A signal light has to stand on top of a vertical steel tube on an indoor cart, and this part joins the two; 120 are made a year. Taking the light's underside as datum, the light is 50 mm in diameter, 263 mm high and weighs 0.3 kg, with an M32 x 1.5 internal thread 14 mm deep, while the tube is 18 mm outside and 10 mm inside, ends 15 mm below, and brings up a 5 mm cable. The light must not turn or lift off when the cart shakes, and a hand may pull its top sideways with 50 N.

Thread, bore and seat share one axis, so the part is turned from 6061-T6 bar.

Upward it has an M32 x 1.5 thread, 8 mm long, above a 3 mm relief, so the light screws down fully onto a 48 mm flange. Downward, a 24 mm sleeve takes the tube in an 18.2 mm bore. The tube enters 19 mm and stops against a shoulder, which sets the light's height. An M3 set screw through the sleeve, 10 mm from its lower end, keeps the part from turning and lifting.

A 12 mm bore lets the cable through. The weakest section is the 20 mm neck between flange and sleeve: 50 N x 276 mm = 13.8 N m on 683 mm3, or 20 MPa, which is low for this alloy. The flange tapers from 48 to 38 mm toward the neck.

CAD program (CadQuery, mm):

```python
"""Light adapter."""

import cadquery as cq

LEAD = 0.5
MAST_TOP = 1150
MAST_D = 18
SLEEVE_D = 24
MAST_PLAY = 0.2
LIGHT_Z = 1165
FOOT_D, STEP_D, STEP_H, NECK_D, NECK_H, SLEEVE_H = 48, 38, 5, 20, 8, 21
ADAPTER_H = STEP_H + NECK_H + SLEEVE_H
ADAPTER_BORE, RELIEF, RELIEF_DEPTH = 12, 3, 2.5
LIGHT_THREAD = 32
LIGHT_THREAD_L = 11
SET_SCREW_Z = 10


def make_light_adapter():
    bore, stop, relief = MAST_D + MAST_PLAY, MAST_TOP - LIGHT_Z, LIGHT_THREAD - RELIEF_DEPTH
    outline = [
        (bore / 2, LEAD - ADAPTER_H),
        (bore / 2 + LEAD, -ADAPTER_H),
        (SLEEVE_D / 2 - LEAD, -ADAPTER_H),
        (SLEEVE_D / 2, LEAD - ADAPTER_H),
        (SLEEVE_D / 2, -STEP_H - NECK_H),
        (NECK_D / 2, -STEP_H - NECK_H),
        (NECK_D / 2, -STEP_H),
        (STEP_D / 2, -STEP_H),
        (FOOT_D / 2, -1),
        (FOOT_D / 2, 0),
        (relief / 2, 0),
        (relief / 2, RELIEF),
        (LIGHT_THREAD / 2, RELIEF),
        (LIGHT_THREAD / 2, LIGHT_THREAD_L - 1),
        (LIGHT_THREAD / 2 - 1, LIGHT_THREAD_L),
        (ADAPTER_BORE / 2, LIGHT_THREAD_L),
        (ADAPTER_BORE / 2, stop),
        (bore / 2, stop),
    ]
    adapter = cq.Workplane("XZ").polyline(outline).close().revolve(360, (0, 0), (0, 1))
    set_screw = (
        cq.Workplane("YZ", origin=(SLEEVE_D / 2, 0, SET_SCREW_Z - ADAPTER_H))
        .circle(3 / 2)
        .extrude(-5)
    )
    return adapter.cut(set_screw)


result = make_light_adapter()
```
